The robot's loudspeaker lies face down on the steel floor and speaks through a grille of holes there. It can't sit on the floor directly, because its cone's surround stands 3.2 mm proud of its mounting flange and moves. Design what goes between.

Datum is the speaker's centre on the floor's top face. The flange is 0.8 mm thick and 102 mm across, with four ears. Ears and floor both have holes for M4 through-screws on an 81.5 mm square. The surround is 100 mm across, and the grille lies within 40 mm of the centre. A frame tube's wall stands 75 mm to one side. The speaker weighs 0.27 kg, so a 3 g bump is only 8 N. Spray comes up through the grille. We build 20 robots a year, with one speaker each.

Spray and almost no load point to a plastic sheet that can't rust. Acrylic cuts cleanly on the laser and needs no finish.

It is 5 mm thick. The surround reaches 3.2 mm down, so 1.8 mm is left between it and the floor for the cone's movement. The opening is 101.5 mm, just clear of the 100 mm surround. The speaker therefore rests mainly on its four ears, which is where the screws clamp it.

Outside it is a 114 mm square with 12 mm corners. That leaves 6 mm beside the opening and at least 4.6 mm round the screw holes, and it stays 18 mm off the tube. The holes are 4.5 mm clearance holes rather than threads, since acrylic cracks easily at a thread.

CAD program (FreeCAD, mm):

```python
"""Speaker ring."""

import FreeCAD as App
import Part
from FreeCAD import Vector

SIDES = (-1, 1)  # left, right
CLEAR = {3: 3.4, 4: 4.5, 5: 5.5, 6: 6.6, 8: 9, 10: 11}  # ISO 273 medium
SPEAKER_W = 102
SPEAKER_BOLTS = 81.5
SPEAKER_RING_W = 114
SPEAKER_RING_T = 5


def grid(pitch_x, pitch_y):
    return [(i * pitch_x / 2, j * pitch_y / 2) for i in SIDES for j in SIDES]


ring = Part.makeBox(
    SPEAKER_RING_W,
    SPEAKER_RING_W,
    SPEAKER_RING_T,
    Vector(-SPEAKER_RING_W / 2, -SPEAKER_RING_W / 2, 0),
)
corners = [e for e in ring.Edges if abs(e.Length - SPEAKER_RING_T) < 1e-6]
ring = ring.makeFillet(12, corners)

ring = ring.cut(Part.makeCylinder(SPEAKER_W / 2 - 0.25, SPEAKER_RING_T + 2, Vector(0, 0, -1)))
for x, y in grid(SPEAKER_BOLTS, SPEAKER_BOLTS):
    ring = ring.cut(Part.makeCylinder(CLEAR[4] / 2, SPEAKER_RING_T + 2, Vector(x, y, -1)))

result = ring
Part.show(result)
```
